The arms of a training quadcopter fold down on a steel pin. This part lines one end of the hinge lug and also serves as one face of a friction brake.
- The lug is aluminium, 18 mm wide, with a 7.00 mm reamed hole; one part enters from each side.
- The pin is hardened steel, 4.97 mm in diameter.
- Full rotor thrust puts 1.1 kN across the pin, shared by the two parts.
- A steel washer, 10 mm outside and 5.2 mm inside, is pressed against the part's outer face with 1070 N. It stays still while the arm turns 88° by hand.
- Each side should brake with about 1.2 Nm at a friction of 0.3.
- The washer lies 0.9 mm from the lug's face, with stiff disc springs behind it. The part fills this gap and so sets their force; a shim chosen at assembly takes up small errors. Up to 5.2 mm is free round the pin's axis.
- Outdoor use, no regular oiling; 800 a year.

It has to bear on the pin and rub against steel without regular oil, so I turn it from phosphor bronze. Bore, seat and shoulder are cut in one chucking, which keeps the shoulder square to the pin; the rubbing face is cut afterwards.

The seat is 7.03 mm, a 0.03 mm press in the lug. It is 8 mm long, so two leave 2 mm between them in the 18 mm lug. Half of 1.1 kN over 4.97 × 8 mm is 14 MPa. The bore is 5.03 mm, 0.06 mm over the pin before pressing closes it slightly.

The flange is 9.5 mm across, inside the room given, and 0.9 mm thick, which fills the gap to the washer. The washer touches it from 5.2 to 9.5 mm, a mean radius of 3.7 mm: 0.3 × 1070 × 0.0037 = 1.2 Nm. Pressure there is 1070 / 50 = 21 MPa. A 0.3 mm chamfer leads the seat into its hole.

The model, in build123d:

```python
"""Hinge bush."""

from functools import cache
from build123d import *

PIN_D = 5
BUSH_D = 7
BUSH_FLANGE = 0.9


def spun(outline):
    """A turned piece from its (radius, z) outline."""
    with BuildPart() as part:
        with BuildSketch(Plane.XZ):
            Polygon(*outline, align=None)
        revolve(axis=Axis.Z)
    return part.part


BUSH_BORE, BUSH_LENGTH, BUSH_SEAT_R, BUSH_FLANGE_R = PIN_D + 0.03, 8, BUSH_D / 2 + 0.015, 4.75
BUSH_OUTSIDE = [(BUSH_SEAT_R - 0.3, -BUSH_LENGTH), (BUSH_SEAT_R, 0.3 - BUSH_LENGTH), (BUSH_SEAT_R, 0), (BUSH_FLANGE_R, 0), (BUSH_FLANGE_R, BUSH_FLANGE)]


@cache
def make_hinge_bush():
    return spun([(BUSH_BORE / 2, -BUSH_LENGTH), *BUSH_OUTSIDE, (BUSH_BORE / 2, BUSH_FLANGE)])


result = make_hinge_bush()
```
